Across the tail of a driverless sweeper, a rail closes the chassis and carries the latch of a drawer-like litter bin. Take the deck's top as height 0, the chassis's rear face as depth 0, and widths from the centreline. Four M6 threads lie 20 mm ahead of the rear face, at ±130 and ±380. Corner units begin at ±456.

The latch lever turns on a pin at height -39, held by a 6 mm lug with a 16 × 3 mm tab, 223 to 229 right of centre. The lever stops against an upright face 10 mm behind the chassis, at heights -25 and -49 to -58. A switch beside it needs two M4 threads at height -52, 259 and 277 right. The bin can pull the pin rearward with 550 N. Make 300 a year, for outdoor use.

One angle of 3 mm S235 does all of this: laser cut, bent once, powder coated. The top flange lies on the deck and takes the four screws in 6.6 mm holes. The upright hangs 10 mm behind the chassis and reaches down to -65, so both of the lever's stops land on it. At 880 mm long it ends 16 mm short of each corner unit.

A slot of 6.2 × 16.2 mm takes the lug's tab, which places the lug for welding without a jig. The pin's pull acts 42 mm below the bend. Spread at 45° from the slot it bends about 90 mm of sheet: 550 × 42/(90 × 3²/6) = 171 MPa, under the 235 MPa yield.

The switch's threads are clinch nuts in 5.4 mm holes, which need little of the 7 mm gap between upright and chassis.

CAD program (build123d, mm):

```python
"""Rear rail. X runs forward from the rear axle, Y to the left and Z up from the ground: the chassis's rear face is at X = -437, the deck's top at Z = 471."""

import math
from build123d import *

def both(half):
    return -half, half


CLEAR = {3: 3.4, 4: 4.5, 5: 5.5, 6: 6.6, 8: 9, 10: 11, 12: 13.5}
CLINCH = {4: (5.4, 7.9, 2), 5: (6.4, 8.7, 2), 6: (8.7, 11, 4)}  # self-clinching nuts: shank, across, high
ASTERN = (-1, 0, 0)
LEFT = (0, 1, 0)
REAR_X = -437
FRONT_X = 978
PLATE = 6
TUBE = (60, 40, 3, 4)
TUBE_Z = 405
BELT_Z = (394, 474)
END_RAIL_Y = 440
BUMPER_X = (-447, 1047)
END_SCREW_Y = (-380, -130, 130, 380)
SWITCH_HOLES = [(-12, 0), (-30, 0)]
SWITCH_GAP = 2
LEVER_SWITCH_Z = 419
LEVER_AT = (-469, 432)
LEVER_Y = -230


def outline(points, radius=0):
    """A polygon; a third number rounds that corner, or radius all of them."""
    corners, edges = [Vector(p[0], p[1]) for p in points], []
    if sum(a.cross(b).Z for a, b in zip(corners, corners[1:] + corners[:1])) < 0:
        return outline(points[::-1], radius)
    for k, (p, here) in enumerate(zip(points, corners)):
        back, on, r = (corners[k - 1] - here).normalized(), (corners[(k + 1) % len(points)] - here).normalized(), p[2] if len(p) > 2 else radius
        half = math.acos(back.dot(on)) / 2
        edges.append([here + back * r / math.tan(half), here + (back + on).normalized() * r * (1 / math.sin(half) - 1), here + on * r / math.tan(half)] if r else [here])
    arcs = [[Edge.make_three_point_arc(*e)] if len(e) > 1 else [] for e in edges]
    lines = [[Edge.make_line(a[-1], b[0])] if (a[-1] - b[0]).length > 1e-6 else [] for a, b in zip(edges, edges[1:] + edges[:1])]
    return Face(Wire([e for arc, line in zip(arcs, lines) for e in arc + line]))


def patch(u, v, radius=0):
    """The rectangle between two values of each coordinate."""
    return outline([(u[0], v[0]), (u[1], v[0]), (u[1], v[1]), (u[0], v[1])], radius)


def disc(centre, d):
    return Face(Wire.make_circle(d / 2, Plane((*centre, 0))))


def strip(points, t, radius=None):
    """The section of a bent sheet: one face runs through the points, the metal lies to their left. A third number is that bend's inside radius."""
    corners = [Vector(p[0], p[1]) for p in points]
    lefts = [Vector(a.Y - b.Y, b.X - a.X).normalized() for a, b in zip(corners, corners[1:])]
    near, far = [], []
    for k, here in enumerate(corners):
        a, b = lefts[max(k - 1, 0)], lefts[min(k, len(lefts) - 1)]
        r, turn = points[k][2] if len(points[k]) > 2 else radius or t, a.cross(b).Z
        radii = (0, 0) if abs(turn) < 1e-9 else (r + t, r) if turn > 0 else (r, r + t)
        other = here + (a + b) * t / (1 + a.dot(b))
        near.append((here.X, here.Y, radii[0]))
        far.append((other.X, other.Y, radii[1]))
    return outline(near + far[::-1])


def pad(plane, faces, start, end, mode=Mode.ADD):
    """Extrudes one sketch, or several, between two heights over a plane."""
    extrude([plane.offset(start) * face for face in (faces if isinstance(faces, list) else [faces])], end - start, dir=plane.z_dir, mode=mode)


def pocket(plane, faces, start, end):
    pad(plane, faces, start, end, Mode.SUBTRACT)


def holes(plane, d, centres, start, end):
    pocket(plane, [disc(c, d) for c in centres], start, end)


TOP, SIDE, END = Plane.XY, Plane.XZ, Plane.YZ  # a sketch's (x, y) are (X, Y), (X, Z) and (Y, Z); they rise along +Z, -Y and +X


def end_tube_x():
    return REAR_X + TUBE[1] / 2, FRONT_X - TUBE[1] / 2


def lever_switch():
    """On the rear rail, facing the toe of the shut lever."""
    return Plane((BUMPER_X[0], LEVER_Y - 15 - SWITCH_GAP, LEVER_SWITCH_Z), x_dir=LEFT, z_dir=ASTERN)


x = BUMPER_X[0]
with BuildPart() as rail:
    pad(SIDE, strip([(REAR_X + 34, BELT_Z[1]), (x, BELT_Z[1]), (x, TUBE_Z + 1)], 3), *both(END_RAIL_Y))
    holes(TOP, CLEAR[6], [(end_tube_x()[0], y) for y in END_SCREW_Y], 460, 480)
    pocket(END, patch((LEVER_Y + 0.9, LEVER_Y + PLATE + 1.1), (LEVER_AT[1] - 8.1, LEVER_AT[1] + 8.1)), x, x + 3)
    holes(lever_switch(), CLINCH[4][0], SWITCH_HOLES, -3, 0)

result = rail.part
```
